A plate cutter's housing has an opening in each end wall, open at the bottom, so that it lifts off over a sliding boom. This part shuts the space under the boom and stays on the carriage when the housing is lifted.

- Datum: y from the boom's front face, z from the floor, mm.
- Wall opening: y −18 to 40, from z 224 up. The walls are 1.5 mm thick, and the part lies in their plane.
- Boom with its lower guide rod: y 0 to 36, lowest point z 273.
- Rack and stops on the boom's front: y −15 to 0, lowest point z 297.5.
- Carriage edge: M4 threads at z 231, y −8 and 30.
- It keeps out sparks and dust and carries no load.
- Both end walls need one, so 600 a year.

A gap filler in the plane of a 1.5 mm wall is best made from the same sheet, so this is a flat laser-cut piece of 1.5 mm DC01, tumbled and powder coated in the housing's colour.

It leaves 0.7 mm to the wall on each side. That is enough for paint on both edges, and for the housing to come down past it.

The top edge follows what moves above it. Under the boom it stops at z 269, 4 mm below the guide rod. In front of the boom a strip from y −17.3 to −4 rises to z 294, 3.5 mm under the rack, and stands 4 mm clear of the boom's face. A straight top at z 269 would leave that corner open to sparks.

Two 4.5 mm holes take the M4 screws. The part is flat, so one blank serves both ends of the carriage, turned over.

CAD program (CadQuery, mm):

```python
"""Arch cover. Stays on the chassis and shuts a side under the boom.

Drawn flat: x here is the brief's y, y here is the brief's z, and the thickness runs along z.
"""

import cadquery as cq

PLATE_T, CHASSIS_Z = 12, 225
HOUSE_Z = 224
SKIN = 1.5
ARCH_Y = 11
ARCH_W = 58
ARCH_STEP, ARCH_GAP, RACK_GAP = 14, 0.7, (294, 317)  # the arch and its cover close in round the rack
ARCH_SILL, ARCH_SCREWS = 269, [(ARCH_Y + s * 19, CHASSIS_Z + PLATE_T / 2) for s in (-1, 1)]
CLEAR = {3: 3.4, 4: 4.5, 5: 5.5, 6: 6.6, 8: 9}

front, back, step = ARCH_Y - ARCH_W / 2 + ARCH_GAP, ARCH_Y + ARCH_W / 2 - ARCH_GAP, ARCH_Y - ARCH_W / 2 + ARCH_STEP
cover = (
    cq.Workplane("XY")
    .polyline([(front, HOUSE_Z), (back, HOUSE_Z), (back, ARCH_SILL), (step, ARCH_SILL), (step, RACK_GAP[0]), (front, RACK_GAP[0])])
    .close()
    .extrude(SKIN)
    .edges("|Z")
    .fillet(2)
    .faces(">Z")
    .workplane(origin=(0, 0, 0))
    .pushPoints(ARCH_SCREWS)
    .hole(CLEAR[4])
)

result = cover
```
